Along a robot arm a cable harness in a fabric sleeve, 64 to 66 mm thick, must be held down on flat seats at six places, 2,400 a year in all. Each seat has four M6 threads, at ±50 mm across the harness and ±22 mm along it from the middle. A rubber strip, 5 mm thick and 76 mm wide, lies between the sleeve and this piece; it has to be squeezed enough that the harness neither slides nor turns when the arm swings, and fitters must be able to take the harness out with one hex key. Expect dust, splashes and weld spatter.

The piece is a bridge with two feet, and the simplest way to one is a strip of sheet steel, laser cut and bent six times. Even 2,400 a year don't call for a press tool. I take 2 mm DC01, 70 mm wide, so that the rubber stands 3 mm out on either side and the sleeve never meets a steel edge.

Inside, the bridge is 76 mm wide and 68 mm high. With 5 mm of rubber that leaves 66 mm across and 63 mm under the top, so a 66 mm sleeve is pressed down by 3 mm. A 64 mm sleeve would be pressed by only 1 mm, with 1 mm free on either side, and that is too little to count on against sliding and turning. Where the harness is that thin, it must first be wrapped in one layer of 1 mm rubber under the bridge, which brings it to 66 mm. Both upper corners are cut off at 45°, which brings the rubber closer to the round sleeve.

The feet reach 58 mm from the middle, with 6.6 mm holes at 50 mm. A 10 mm screw head then clears both the bend and the foot's end. The feet are bent first, then the bridge. Tumbling rounds the edges, and powder coating keeps off rust.

The model, in build123d:

```python
"""Strap."""

from collections import namedtuple
from build123d import *

Sheet = namedtuple("Sheet", "path thick wide holes windows", defaults=((),))  # holes: leg, along it, across, d, pitch if tapped
CLEAR = {3: 3.4, 4: 4.5, 5: 5.5, 6: 6.6, 8: 9, 10: 11, 12: 13.5, 16: 17.5, 20: 22}
STRAP = Sheet([(-58, 1), (-39, 1), (-39, 55), (-25, 69), (25, 69), (39, 55), (39, 1), (58, 1)], 2, 70, [(0, 8, y, CLEAR[6], 0) for y in (-22, 22)] + [(6, 11, y, CLEAR[6], 0) for y in (-22, 22)])


def on_leg(sheet, leg, along, across):
    """The middle of the sheet at a place on one leg: x runs along the leg, z through the sheet."""
    a, b = (Vector(x, across, z) for x, z in sheet.path[leg:leg + 2])
    way = (b - a).normalized()
    return Plane(a + way * along, x_dir=way, z_dir=way.cross(Vector(0, 1, 0)))


sheet = STRAP
edge = 0

with BuildPart() as piece:
    with BuildSketch(Plane.XZ):
        with BuildLine():
            FilletPolyline(*sheet.path, radius=1.5 * sheet.thick)
        trace(line_width=sheet.thick)
    extrude(amount=sheet.wide / 2, both=True)
    if edge:
        ends = [piece.faces().sort_by_distance((x, 0, z))[0] for x, z in (sheet.path[0], sheet.path[-1])]
        chamfer(ShapeList([*piece.faces().filter_by(Axis.Y), *ends]).edges(), edge)
    for leg, along, across, d, _ in sheet.holes:
        with Locations(on_leg(sheet, leg, along, across)):
            Cylinder(d / 2, 2 * sheet.thick, mode=Mode.SUBTRACT)
    for leg, along, across, long, wide in sheet.windows:
        with BuildSketch(on_leg(sheet, leg, along, across)):
            RectangleRounded(long, wide, 3)
        extrude(amount=sheet.thick, both=True, mode=Mode.SUBTRACT)

result = piece.part
```
